Beside a treadmill's belt runs a foot rail of 2 mm sheet, which people stand on. Something has to go between it and the deck.

Datum is the deck's top face. At the rear the rail runs on past the deck, over the bare ends of a turning roller that lie 0.3 below the datum, and comes to rest on a steel ear 3 above it. Rail and roller must not touch.

The deck's edge lies over a ledge 35 wide and 1,092 long, on a short rubber pad at each screw. Three M6 screws pass down through rail, packing, deck and ledge, on the ledge's centre line, at 152, 602 and 1,052 from its front end. The belt's edge runs 42.5 from that line. The rail is 94 wide and reaches 30.5 from the line toward the belt and 63.5 outward; the deck ends 32.5 outward.

A footfall can bring 1,500 N. Silicone oil from the belt may reach it. 60 a year.

The ear fixes the height: 3 mm of packing brings the rail level with it, and leaves 3.3 over the roller's ends.

Three washers would do that too, but the thin rail would then bridge 450 between screws and bend under a foot. A strip of 50 x 1,092, as long as the ledge, lets the rail bear on the deck's edge over that whole length. The inner edge stays about 25 from the belt.

I cut it by knife from 3 mm natural rubber sheet. With 1,500 N spread over a 100 mm length and about 32 of the width the pressure is 0.47 MPa, which rubber bears easily, and it keeps the rail from drumming on the deck. Three 6.6 holes, 17.5 from the inner edge, take the screws, which also hold the strip in place.

A foot in the middle of the rail presses 16.5 outside the screws' line. On a strip only as wide as the ledge that is just 1 within the outer edge, and the rail would tip outward between the screws. So the strip reaches 15 further out than the ledge, to the deck's edge: the load stands 16 within it, and bears on 16 to either side. Turned over, the same strip serves the rail on the belt's other side.

CAD program (FreeCAD, mm):

```python
"""Rail packer. It lifts the foot rail clear of the idler.

x runs outward from the screws' line; turned over it serves the far side.
"""

import FreeCAD as App
import Part
from FreeCAD import Vector

CLEAR = {3: 3.4, 4: 4.5, 5: 5.5, 6: 6.6, 8: 9, 10: 11, 12: 13.5}
ROLLER_D = 60
ROLLER_Z = 128
SIDE_X = 310
SIDE_Y = (-1068, 410)
SIDE_EARS = ((-803, 166), (317, 161))
LEDGE_W = 35
LEDGE_Y = (-793, 299)
DECK_X = 325
DECK_TOP = ROLLER_Z + ROLLER_D / 2
TREAD_Y = (LEDGE_Y[0], SIDE_Y[1] + 1)
TREAD_Z = SIDE_EARS[1][1]
DECK_SCREW_X = SIDE_X - LEDGE_W / 2
DECK_SCREW_YS = [sum(TREAD_Y) / 2 + 450 * k for k in (-1, 0, 1)]

x0, x1 = -LEDGE_W / 2, DECK_X - DECK_SCREW_X  # out to the deck's edge, past the middle of the rail
y0, y1 = LEDGE_Y
thickness = TREAD_Z - DECK_TOP

packer = Part.makeBox(x1 - x0, y1 - y0, thickness, Vector(x0, y0, 0))
corners = [e for e in packer.Edges if abs(e.CenterOfMass.z - thickness / 2) < 0.01]
packer = packer.makeFillet(3, corners)

holes = [Part.makeCylinder(CLEAR[6] / 2, thickness + 2, Vector(0, y, -1)) for y in DECK_SCREW_YS]
packer = packer.cut(holes)

result = packer
Part.show(result)
```
